All of a robot's supply lines plug in at the rear of its base. This piece carries the sockets and closes the box behind them. Datum: the base's centreline and underside; points are (across, up) in mm, across counted to the robot's left, which is also your left as you face the panel.

- Box face: 234 wide, from 22 to 193 up; M4 threads at (±104, 34), (±104, 101), (±104, 180).
- Two M8 screws pass into the base at (±106, 82).
- Power socket: cut-out 86 × 36 at (33, 122), four M4 screws at ±51.5, ±16 from there. Two 19 mm cables hang on it.
- M16 unions: air (−66, 146), signal (−88, 50).
- M6 earth screw: (−6, 56).
- Circuit board behind: M3 posts at ±38, ±18 from (50, 68).
- M4 threads for later connectors: (82, 155), (−2, 167), (−40, 167).
- Sockets are fitted from outside. 1,000 a year.

Everything mounts on one flat sheet, so the sockets, the board and the wiring between them can be built up on the bench and offered to the box as a unit.

I use 2 mm DC01, cut in one pass. Tapping it for M4 would give fewer than three threads. The seven M4 places therefore get 5.4 holes for clinch nuts, which also spare the fitter from holding nuts behind the panel.

The unions need 16.5 holes and bring their own nuts. The board's posts are screwed from the front through 3.4 holes, and the earth screw has a 6.6 hole. Six 4.5 holes fix the panel to the box. Two 9 mm holes let the long M8 screws clamp panel and box to the base together, which helps against the pull of the heavy cables. How far the sheet gives when someone tugs them is to be tested.

Corners have 3 mm radii. The sheet is tumbled and powder-coated, but stays bare round the earth screw.

The part in build123d (millimetres):

```python
"""Connector panel, drawn from the brief's datum: x across, y up, z from the outer face into the box. The clinch nuts sit on the face at z = 2."""

from build123d import *

BOX_WIDTH = 234
BOX_BOTTOM = 22
BOX_TOP = 193
SHEET = 2
MAIN_SOCKET, AIR_INLET, SIGNAL_INLET, EARTH_STUD = (33, 122), (-66, 146), (-88, 50), (-6, 56)  # across, up
BOARD_HOLES = (76, 36)
BOARD_AT = (50, 68)
CLEAR = {3: 3.4, 4: 4.5, 5: 5.5, 6: 6.6, 8: 9, 10: 11, 12: 13.5, 16: 18, 20: 22}


def corners(a, b):
    return [(i * a, j * b) for i in (-1, 1) for j in (-1, 1)]


def slab(length, width, radius):
    with BuildSketch() as sketch:
        RectangleRounded(length, width, radius)
    return sketch.sketch


BOX_SCREWS = [(side * 106, 82) for side in (-1, 1)]


def pierced(shape, thick, *holes):
    """A flat piece; holes are (diameter, points)."""
    with BuildPart() as plate:
        with BuildSketch():
            add(shape)
            for d, points in holes:
                with Locations(*points):
                    Circle(d / 2, mode=Mode.SUBTRACT)
        extrude(amount=thick)
    return plate.part


BOX_NUTS = [(side * 104, z) for side in (-1, 1) for z in (34, 101, 180)]
OPTION_SCREWS = [(82, 155), (-2, 167), (-40, 167)]  # blank the threads for optional connectors
SOCKET_HOLES = corners(51.5, 16)  # of a size 16 B bulkhead housing
SOCKET_SCREWS = [(MAIN_SOCKET[0] + y, MAIN_SOCKET[1] + z) for y, z in SOCKET_HOLES]
BOARD_POSTS = [(BOARD_AT[0] + y, BOARD_AT[1] + z) for y, z in corners(BOARD_HOLES[0] / 2, BOARD_HOLES[1] / 2)]

shape = Pos(0, (BOX_TOP + BOX_BOTTOM) / 2) * slab(BOX_WIDTH, BOX_TOP - BOX_BOTTOM, 3) - Pos(*MAIN_SOCKET) * slab(86, 36, 2)  # cut-out of a size 16 B bulkhead housing

result = pierced(shape, SHEET, (CLEAR[4], BOX_NUTS), (CLEAR[8], BOX_SCREWS), (5.4, SOCKET_SCREWS + OPTION_SCREWS), (CLEAR[3], BOARD_POSTS), (16.5, [AIR_INLET, SIGNAL_INLET]), (CLEAR[6], [EARTH_STUD]))
```
